Design the steel-bolt adapter for the upper eye of a motorcycle shock: the part that the M12 bolt clamps in a 35 mm wide bracket and on which the eye swings.

Measure from the eye's middle. The eye holds a lined bush, bore 20, length 15 ± 0.25 mm. A 21×3 O-ring on each side, centred 9 mm out, seals against a 26.6 mm seat in the eye. After your part is pushed through, a ring spacer of 22 mm outside and 19 mm bore is pressed on from the far side, flush with the end. It carries the second O-ring. Between them the two parts must centre the eye without ever gripping the bush.

The radial load is 12 kN, with small swinging motion, in spray and grit. We need 10,000 a year.

This is a turned part with three steps, made on an automatic lathe from free-cutting steel 11SMnPb30 and nickel plated against salt.

The journal is 19.95 mm, so that with plating it still runs freely in the 20 mm bush. The bush sees 12,000 / (20 × 15) = 40 MPa. The journal is 15.4 mm long because the longest bush is 15.25: the spacer stops against its end and can't pinch the bush.

On one side a 22 mm head locates the eye and has a 21.4 mm groove, 2 mm wide, for the O-ring. On the other a 19.03 mm tail takes the spacer with 0.03 mm of interference. The whole is 35 mm long to fill the bracket, with a 12.2 mm bore for the bolt. Small chamfers at the ends and at the journal's edge help it through the bush.

CAD program (CadQuery, mm):

```python
"""Upper sleeve."""

import cadquery as cq

BREAK = 0.3
SLEEVE_D = 22
UPPER_W, UPPER_BORE = 35, 12.2
BUSH_BORE = 20
JOURNAL_FIT, JOURNAL_L = 0.05, 15.4  # f7 in the bush once it is plated, and longer than the longest bush
TAIL_D = 19.03
EYE_RING_AT = 9
EYE_GROOVE_D = 21.4
EYE_GROOVE_W = 2

width = UPPER_W
hole = UPPER_BORE
end_l = (width - JOURNAL_L) / 2

# journal
tube = (
    cq.Workplane("XY", origin=(0, 0, -JOURNAL_L / 2))
    .circle((BUSH_BORE - JOURNAL_FIT) / 2)
    .extrude(JOURNAL_L)
    .faces("<Z")
    .edges()
    .chamfer(BREAK / 2)
)

# tail, sleeve and bore
tube = (
    tube.faces("<Z")
    .workplane()
    .circle(TAIL_D / 2)
    .extrude(end_l)
    .faces(">Z")
    .workplane()
    .circle(SLEEVE_D / 2)
    .extrude(end_l)
    .faces(">Z")
    .workplane()
    .hole(hole)
    .faces("<Z or >Z")
    .edges()
    .chamfer(BREAK)
)

# eye ring groove
groove = (
    cq.Workplane("XY", origin=(0, 0, EYE_RING_AT - EYE_GROOVE_W / 2))
    .circle(SLEEVE_D / 2)
    .circle(EYE_GROOVE_D / 2)
    .extrude(EYE_GROOVE_W)
)

result = tube.cut(groove)
```
